At three places in a robot a rod ends in a fork, and this pin joins the two. Measured from the fork's middle plane, its ears run from 32 to 74 mm on both sides and have 60 mm bores. The rod's bearing sits in the middle, with a bore of 50 mm and a width of 40 mm, and its inner ring must be clamped. A separate sleeve fills the far ear and presses on the ring from that side. The near ear's face is at least 114 mm across, with four M6 threads on a 97 mm circle. The bearing is greased from outside at the near ear. The worst load is 100 kN across the pin, while the rod swings. Three to a robot makes 900 a year.

If both ears had 50 mm bores, nothing could clamp the bearing's ring without closing the fork. So the pin has two diameters. It is 59.95 mm in the near ear, and the shoulder to 50 mm lies 20 mm from the middle, against the ring. The 50 mm part runs on to 50 mm beyond the middle and ends in an M12 thread, by which the sleeve is drawn up.

Each ear bears where it overlaps the pin, about 53 mm out on the near side and 41 mm on the far side. The far ear so takes 100 × 53 / (53 + 41) = 56.4 kN. The moment in the middle is then 56.4 × 41 − 50 × 10 = 1,810 N m, or 148 MPa in a 50 mm section. Tempered 42CrMo4 leaves margin for the 4 mm cross hole there.

A flange 112 mm across and 8 mm thick takes the four screws and keeps the pin from turning. Two M5 threads in it jack the pin out. Grease goes in at an M10 nipple thread in the head and along an 8 mm hole. The pin is turned and its seats ground.

The part in CadQuery (millimetres):

```python
"""Fork pin."""

import math
import cadquery as cq

PITCH = {3: 0.5, 4: 0.7, 5: 0.8, 6: 1, 8: 1.25, 10: 1.5, 12: 1.75, 16: 2, 20: 2.5, 24: 3}
CLEAR = {3: 3.4, 4: 4.5, 5: 5.5, 6: 6.6, 8: 9, 10: 11, 12: 13.5, 16: 17.5, 20: 22}
SLIP = 0.05  # off a shaft
ROD_BEARING = (50, 80, 40)  # SL04 5010 PP
CAP_T = 8
FORK_W = 148
FORK_BORE = 60
CAP_D, CAP_PCD = 112, 97
FORK_PIN_END = -50
LEAD = 0.8  # lead-in on every outer corner

shoulder = ROD_BEARING[2] / 2
top = CAP_T + FORK_W / 2
seat_r, land_r, cap_r = ROD_BEARING[0] / 2, (FORK_BORE - SLIP) / 2, CAP_D / 2


def turned(profile):
    """A profile of points (r, z), revolved about z."""
    return cq.Workplane("XZ").polyline(profile).close().revolve(360, (0, 0, 0), (0, 1, 0))


pin = turned([
    (0, FORK_PIN_END),
    (seat_r - LEAD, FORK_PIN_END),
    (seat_r, FORK_PIN_END + LEAD),
    (seat_r, shoulder),
    (land_r - LEAD, shoulder),
    (land_r, shoulder + LEAD),
    (land_r, FORK_W / 2),
    (cap_r - LEAD, FORK_W / 2),
    (cap_r, FORK_W / 2 + LEAD),
    (cap_r, top - LEAD),
    (cap_r - LEAD, top),
    (0, top),
])

# screw holes and jacking holes
cap_face = cq.Workplane("XY", origin=(0, 0, top))
screw_holes = cap_face.polarArray(CAP_PCD / 2, 30, 360, 4).circle(CLEAR[6] / 2).extrude(-CAP_T - 1)
jacking_holes = cap_face.polarArray(CAP_PCD / 2, 80, 360, 2).circle(5 / 2).extrude(-CAP_T - 2)

# From a nipple in the pin's head to the middle of its bearing.
core = (10 - PITCH[10]) / 2
floor = top - 10 - 3 * PITCH[10]
grease_r = 8 / 2
grease_way = turned([
    (0, top),
    (5, top),
    (5, top - 10),
    (core, top - 10),
    (core, floor),
    (grease_r, floor - (core - grease_r) * math.tan(math.radians(20))),
    (grease_r, -3),
    (0, -3 - grease_r / math.tan(math.radians(118 / 2))),
])
cross_way = cq.Workplane("YZ").circle(4 / 2).extrude(seat_r + 0.1)

# sleeve screw, drilled three pitches deeper than it is tapped
core = (12 - PITCH[12]) / 2
floor = FORK_PIN_END + 24 + 3 * PITCH[12]
sleeve_screw = turned([
    (0, FORK_PIN_END),
    (6, FORK_PIN_END),
    (6, FORK_PIN_END + 24),
    (core, FORK_PIN_END + 24),
    (core, floor),
    (0, floor + core * math.tan(math.radians(20))),
])

result = (
    pin.cut(screw_holes)
    .cut(jacking_holes)
    .cut(grease_way)
    .cut(cross_way)
    .cut(sleeve_screw)
)
```
